- Carries one end of a hoverbike's saddle above a bundle of cables.
- Datum: the top of a 50 mm wide cross tube, and the craft's centreline.
- The tube has sleeved holes for M8 bolts at ±162 mm. At the rear, the same bolts also hold a lap belt's anchor plates.
- The saddle's flat steel pan lies 113 mm up, with M6 nuts at ±55 mm.
- Cables run beneath: in the middle 18 mm wide and up to 105.4 mm high, and near the tube out to ±36 mm at 36 mm high and out to ±114 mm at 29 mm high.
- Other cables pass 18 mm ahead of and behind the tube's centreline. Within 30 mm of the craft's centreline they curve in over the tube to join the middle bundle, no higher than its top. Battery boxes stand at ±218 mm.
- Worst load: 1,200 N down in a hard landing, shared by the two nuts.
- Four a year.

The cables need an open arch, so I bend one strip into a flat top, two splayed legs and two feet. It is 5052-H32 sheet, 6 mm thick, laser cut and bent four times at an 8 mm inside radius. Tables ask about 9 mm for a right angle; these bends turn only 63°, and a trial bend must confirm them. The strip is 30 mm wide and leaves 3 mm to the cables on each side. Its underside clears the middle bundle by 1.6 mm.

The feet must not spread. If they could slide, each half would bend under 600 N × 80 mm = 48 N m. That is about 340 MPa at the saddle's screw holes, well past yield. Bolted down at ±162 mm, they push outward against the tube instead. By estimate the largest moment falls to about 9 N m, at the upper bends, or near 50 MPa; a proof load must confirm it.

The legs splay from ±80 mm at the top to ±135 mm at the foot, which clears the outer cables and gives the saddle a wide stance. Holes are 8.5 mm for M8 and 6.6 mm for M6.

The model, in OpenSCAD:

```openscad
// Saddle bridge.

$fn = 96;
eps = 0.01;

SIDES = [-1, 1];
CLEAR_6 = 6.6;
CLEAR_8 = 8.5;
TUBE = 30;
BRIDGE_T = 6;
BRIDGE_R = 8;
BRIDGE_H = 113;
BRIDGE_TOP_Y = 80;
BRIDGE_FOOT_Y = [135, 180];
BRIDGE_BOLT_Y = 162;
SADDLE_SCREW_Y = 55;

low = BRIDGE_T / 2;
high = BRIDGE_H - BRIDGE_T / 2;
margin = 50;  // spare length and depth, trimmed off the section

// Area under the middle line of the strip, moved out by shift,
// with its crest and foot bends rounded.
module under(shift, crest_r, foot_r) {
    end = BRIDGE_FOOT_Y[1] + margin;
    offset(r = crest_r) offset(delta = -crest_r)
        offset(r = -foot_r) offset(delta = foot_r + shift)
            polygon([
                [-end, -margin],
                [-end, low],
                [-BRIDGE_FOOT_Y[0], low],
                [-BRIDGE_TOP_Y, high],
                [BRIDGE_TOP_Y, high],
                [BRIDGE_FOOT_Y[0], low],
                [end, low],
                [end, -margin]
            ]);
}

// Section of a bent strip, from its thickness and its inside radius.
module folded(thickness, radius) {
    intersection() {
        difference() {
            under(thickness / 2, radius + thickness, radius);
            under(-thickness / 2, radius, radius + thickness);
        }
        translate([-BRIDGE_FOOT_Y[1], -1])
            square([2 * BRIDGE_FOOT_Y[1], BRIDGE_H + 2]);
    }
}

module bridge() {
    difference() {
        rotate([90, 0, 90])
            linear_extrude(height = TUBE, center = true)
                folded(BRIDGE_T, BRIDGE_R);

        for (s = SIDES) {
            translate([0, s * BRIDGE_BOLT_Y, -eps])
                cylinder(d = CLEAR_8, h = BRIDGE_T + 2 * eps);
            translate([0, s * SADDLE_SCREW_Y, BRIDGE_H - BRIDGE_T - eps])
                cylinder(d = CLEAR_6, h = BRIDGE_T + 2 * eps);
        }
    }
}

bridge();
```
